- One of three supports that carry two ring-shaped oil pipes inside a grapple's drum.
- Datum: drum axis, and the ledge on which the support stands.
- Pipes: 30 mm outside diameter, centre-line radius 328 mm, at heights 38 and 74.
- Ledge: radius 325 to 367, where the drum's wall begins. It has an M8 tapped hole at radius 351, 28 mm to one side of the support's station.
- The pipes' outlets have to line up with holes in the wall, so the set must be able to shift by 3 mm before it is fixed.
- A tank lid of radius 308 passes inside the pipes.
- Each support carries about 5.5 kg of pipes, fittings, hoses and oil, with jolts of some 5 g.
- 36 a year.

The pipes are closed hoops, so the bracket has to reach them from outside. It is a small angle of 4 mm S235, laser cut and folded once. The upright stands across the pipes, 97 mm high, with two round notches in its inner edge.

That edge is at radius 331, 3 mm beyond the pipes' centre line. Each notch is therefore less than half a circle, and the bracket slides straight onto both pipes. It is then welded to them, and the notches set their spacing. Nothing reaches further in than the pipes, so the lid's way stays free. The outer edge is at 362, 5 mm from the wall at the upright and 3.4 mm at the foot's far end, where the corner is cut off.

The foot is 42 mm long and has a 14 mm hole for the M8 screw. That gives the 3 mm of shift each way. A square outer corner on the foot would meet the wall after 2.6 mm, so that corner is cut off by 8 mm at 45 degrees, which leaves 3.4 mm to the wall. A thick washer bridges the hole. The load is only about 270 N in a jolt, so the 4 mm sheet is ample.

The model, in build123d:

```python
"""Main bracket. Holds both ring mains in notches; x is the drum's radius."""

import math
from build123d import *

def polar(r, angle, centre=(0, 0)):
    return (centre[0] + r * math.cos(math.radians(angle)), centre[1] + r * math.sin(math.radians(angle)))


def slope(angle):
    return math.tan(math.radians(angle))


BACK_C, BACK_R, BACK_SLOPE = (500, -190), 540, 12  # from here to DRUM_Z: the ledge's height in the whole grapple, which cancels out in this part
TIP_ROOT = -745
TIP_LENGTH = 185
TIP_SLOPE = 18
BACK_TURN = polar(BACK_R, -BACK_SLOPE, BACK_C)
ROOT_OUT = BACK_TURN[0] - (BACK_TURN[1] - TIP_ROOT) * slope(BACK_SLOPE)
POSE = 39
HINGE_Z = polar(ROOT_OUT - TIP_LENGTH * slope(TIP_SLOPE), POSE)[1] + polar(TIP_LENGTH - TIP_ROOT, POSE)[0]
RING_T = 20
WAIST_Z = HINGE_Z + 305
DRUM_Z = WAIST_Z + RING_T
MAIN_R = 328
MAIN_D = 30
MAIN_Z = (DRUM_Z + 74, DRUM_Z + 38)
COMB_T = 4
COMB_BEND = 5
COMB_IN = 331
COMB_R = 362
COMB_FOOT = 42
COMB_SCREW = (351, 28)
COMB_HOLE = 14
COMB_SNIPE = 8  # off the foot's outer corner, which would meet the drum's wall before the set has shifted by 3


def angle_section(t, bend, foot, height):
    """An L with its outer corner at the origin."""
    with BuildSketch() as s:
        Polygon((0, 0), (foot, 0), (foot, t), (t, t), (t, height), (0, height), align=None)
        fillet(s.vertices().sort_by_distance((t, t))[0], bend)
        fillet(s.vertices().sort_by_distance((0, 0))[0], bend + t)
    return s.sketch


COMB_TOP = MAIN_Z[0] + MAIN_D / 2 + 8 - DRUM_Z

with BuildPart() as p:
    with BuildSketch(Plane.YZ.offset(COMB_IN)):
        add(angle_section(COMB_T, COMB_BEND, COMB_FOOT, COMB_TOP))
    extrude(amount=COMB_R - COMB_IN, dir=(1, 0, 0))
    with BuildSketch(Plane.XZ):
        with Locations(*[(MAIN_R, z - DRUM_Z) for z in MAIN_Z]):
            Circle(MAIN_D / 2 + 0.1)
    extrude(amount=-COMB_T, mode=Mode.SUBTRACT)
    chamfer(p.edges().filter_by(Axis.Z).sort_by_distance((COMB_R, COMB_FOOT, 0))[0], COMB_SNIPE)
    with Locations((*COMB_SCREW, COMB_T)):
        Hole(COMB_HOLE / 2, COMB_T)

result = p.part
```
